Operators check the dirty water in a suction tank through its lid, and unscrew the lid to rinse the tank. Heights are from the lid's seat, upward positive.

- The seat is a ring at 85 to 88 mm radius. Inside it, a foam seal stands 1.2 mm proud and must be pressed flush.
- Female thread 160 × 3 mm, from −6.3 to −20.3 mm, with 156.7 mm clear inside.
- The tank is free for 100 mm below the seat.
- Suction of 34 kPa acts from below.
- It is turned by one wet hand, without tools.
- Hoses are dragged across the top, so nothing may stand above +10 mm.
- Warm water and detergent; 2,000 needed each year.

The grip cannot stand above the top, so the lid is a cup. It sinks 70 mm below the seat, and a bar across its floor gives the hand something to turn. The bar's top lies 30 mm below the seat, and only a 3 mm flange shows above.

Clear copolyester lets the operator see in and is tough when dropped. The floor is 3 mm thick. Under suction a clamped disc of 72.6 mm radius sees 0.75 × 0.034 × 72.6² / 3² = 15 MPa, well below the material's strength, and the bar stiffens it further.

The flange, 88 mm in radius, lands on the seat and presses the seal flush. Below the thread the cup narrows to 154.8 mm to pass the ring. The blank is injection moulded and the thread turned.

The part in CadQuery (millimetres):

```python
"""Lid."""

import cadquery as cq

LID_D = 160
LID_DEEP = 70


def turned(*profile):
    """A solid of revolution about Z from points (radius, z)."""
    return cq.Workplane("XZ").polyline(profile).close().revolve(360, (0, 0, 0), (0, 1, 0))


neck = (LID_D / 2, LID_D / 2)

lid = turned(
    (0, -LID_DEEP),
    (75.5, -LID_DEEP),
    (77.4, -20),
    (neck[1], -20),
    (neck[0], 0),
    (88, 0),
    (87.8, 3),
    (76.7, 3),
    (76.2, -16),
    (74.4, -19),
    (72.6, 3 - LID_DEEP),
    (0, 3 - LID_DEEP),
)

# the bar that the hand turns
bar = (
    cq.Workplane("YZ")
    .polyline([(-1.6, -68), (1.6, -68), (1, -30), (-1, -30)])
    .close()
    .extrude(74.5, both=True)
)

result = lid.union(bar)
```
